Each finger axis of a robot hand is turned by a small gearmotor through a worm and wheel. Design the worm. Distances run along its axis from the point under the wheel's centre, the motor on the minus side.

- Wheel: bronze, 20 teeth, module 0.7, throated, axis 10.5 mm away. Its tooth gaps are only 0.89 mm wide at the pitch circle. Wanted backlash: 0.04 mm.
- Motor shaft: 3 mm with a flat, 2.5 mm across it, from −12 to −8.
- Rear bush: 5 mm bore, −11.8 to −7.8.
- Front bush: 3 mm bore, 3.7 to 7.7, with a shim of about 0.2 mm on its inner face.
- It is fitted from the motor side through an 8.8 mm hole.
- Wheel torque: 1.28 N m peak; about 200 N of reversed thrust when the axis homes on its stop.
- The wheel must not drive it backwards.
- Greased; 600 a year.

With 20 teeth of module 0.7, a centre distance of 10.5 mm leaves a 7 mm pitch diameter. One start then has a lead angle of 5.7°. With friction near 0.1 the thread alone is at the limit of locking, and the rubbing of journals and thrust face adds the margin. The thread is 0.85 mm thick at the pitch line, thinner than standard, to fit the narrow gaps with 0.04 mm of play. Hardened steel can spare that width.

I turn it from 16MnCr5, chase the thread, case harden it, then grind journals and thrust faces. Peak thrust is 1.28 / 0.007 = 183 N on the front shoulder. A 7.5 mm collar takes the reversed thrust on the rear bush: 200 N over 21.5 mm² is 9 MPa.

The journals are 4.97 and 2.97 mm. A broached D for the motor shaft lies inside the rear one, which saves length and leaves 0.95 mm of wall, 0.85 mm at the corner relief. The thread is 8.4 mm outside, so it passes the 8.8 mm hole.

No grinding wheel leaves a sharp corner between journal and thrust face. Even a 0.1 mm radius would hold the shim and the rear bush about 0.05 mm off their faces, and the worm has only 0.04 mm of end play: it would bind. So both corners have a relief, turned before hardening: 0.1 mm below the finished journal and face, 0.5 mm along the journal and 0.2 mm up the face.

CAD program (CadQuery, mm):

```python
"""Worm. Case-hardened, with ground journals and thrust faces."""

import math
import cadquery as cq

GEAR_MODULE = 0.7
WORM_D = 7
WORM_L = 6.6
END_PLAY = 0.04
WORM_LEAD = math.pi * GEAR_MODULE
TOOTH_SHIFT = 0.25  # mm of the pitch goes from the hardened worm's thread to the wheel's teeth, so that one tooth bears 45 N on a fingertip
PIVOT_D = 3
RUNNING = 0.03
SPINDLE_FLAT = 1
SPINDLE_L = 4
HOLE_LEAD = 0.3
REAR_BUSH = (5, 4)
REAR_THRUST = -7.8
NOSE_THRUST = 3.5
WORM_COLLAR = (7.5, 1)
CORNER_RELIEF = (0.1, 0.5, 0.2)  # depth, length along the journal and up the thrust face: clears the grinding wheel's corner
SEAT_NOSE = 7.7


def worm_bore():
    """The broached D, which takes the gearmotor's shaft."""
    r, flat = PIVOT_D / 2 + RUNNING, SPINDLE_FLAT + RUNNING / 2
    half = math.sqrt(r**2 - flat**2)
    return (
        cq.Workplane("XY", origin=(0, 0, WORM_BACK))
        .moveTo(flat, half)
        .threePointArc((-r, 0), (flat, -half))
        .close()
        .extrude(SPINDLE_L)
    )


def worm_groove():
    """Root radius and half the groove's width there."""
    return WORM_D / 2 - 1.25 * GEAR_MODULE, WORM_LEAD / 4 + TOOTH_SHIFT / 2 - 1.25 * GEAR_MODULE * math.tan(math.radians(20))


WORM_BACK = REAR_THRUST - REAR_BUSH[1]


def worm_journals():
    """Radius of the rear and of the front journal, each with the z of its thrust face."""
    return ((REAR_BUSH[0] - RUNNING) / 2, REAR_THRUST + END_PLAY), ((PIVOT_D - RUNNING) / 2, NOSE_THRUST)


def worm_relief(r, z, inward):
    """From a journal to its thrust face."""
    depth, along, up = CORNER_RELIEF
    return [(r, z - inward * along), (r - depth, z - inward * along), (r - depth, z + inward * depth), (r + up, z + inward * depth), (r + up, z)]


def worm_section():
    """A half section (r, z) to revolve."""
    (rear, rear_z), (front, front_z) = worm_journals()
    rear_relief, front_relief = worm_relief(rear, rear_z, 1), worm_relief(front, front_z, -1)
    neck, top, half, c = worm_groove()[0] - 0.1, WORM_D / 2 + GEAR_MODULE, WORM_L / 2, HOLE_LEAD
    rim, rim_z = WORM_COLLAR[0] / 2, REAR_THRUST + WORM_COLLAR[1]
    return [(0, WORM_BACK), (rear - c, WORM_BACK), (rear, WORM_BACK + c), *rear_relief, (rim, rear_z), (rim, rim_z), (neck, rim_z), (neck, -half), (top, -half), (top, half),
            (neck, half), (neck, front_z), *front_relief[::-1], (front, SEAT_NOSE - c), (front - c, SEAT_NOSE), (0, SEAT_NOSE)]


def worm_pilot():
    """The largest hole inside the D, deep enough for the broach's chips."""
    d = PIVOT_D / 2 + SPINDLE_FLAT
    r, depth = d / 2, SPINDLE_L + 1
    return (
        cq.Workplane("XZ", origin=(SPINDLE_FLAT - r, 0, WORM_BACK))
        .polyline([(0, -0.3), (r, -0.3), (r, depth), (0, depth + 0.6 * r)])
        .close()
        .revolve(360, (0, 0, 0), (0, 1, 0))
    )


(root, foot), top = worm_groove(), WORM_D / 2 + GEAR_MODULE
mouth = foot + (top + 0.1 - root) * math.tan(math.radians(20))
# four turns, so that the groove runs out beyond both ends of the thread
groove = (
    cq.Workplane("XZ")
    .polyline([(root, -foot), (top + 0.1, -mouth), (top + 0.1, mouth), (root, foot)])
    .close()
    .sweep(cq.Wire.makeHelix(WORM_LEAD, 4 * WORM_LEAD, WORM_D / 2), isFrenet=True)
    .translate((0, 0, -2 * WORM_LEAD))
)

worm = (
    cq.Workplane("XZ")
    .polyline(worm_section())
    .close()
    .revolve(360, (0, 0, 0), (0, 1, 0))
    .rotate((0, 0, 0), (0, 0, 1), 100)
    .cut(groove)
    .cut(worm_bore())
    .cut(worm_pilot())
)

result = worm
```
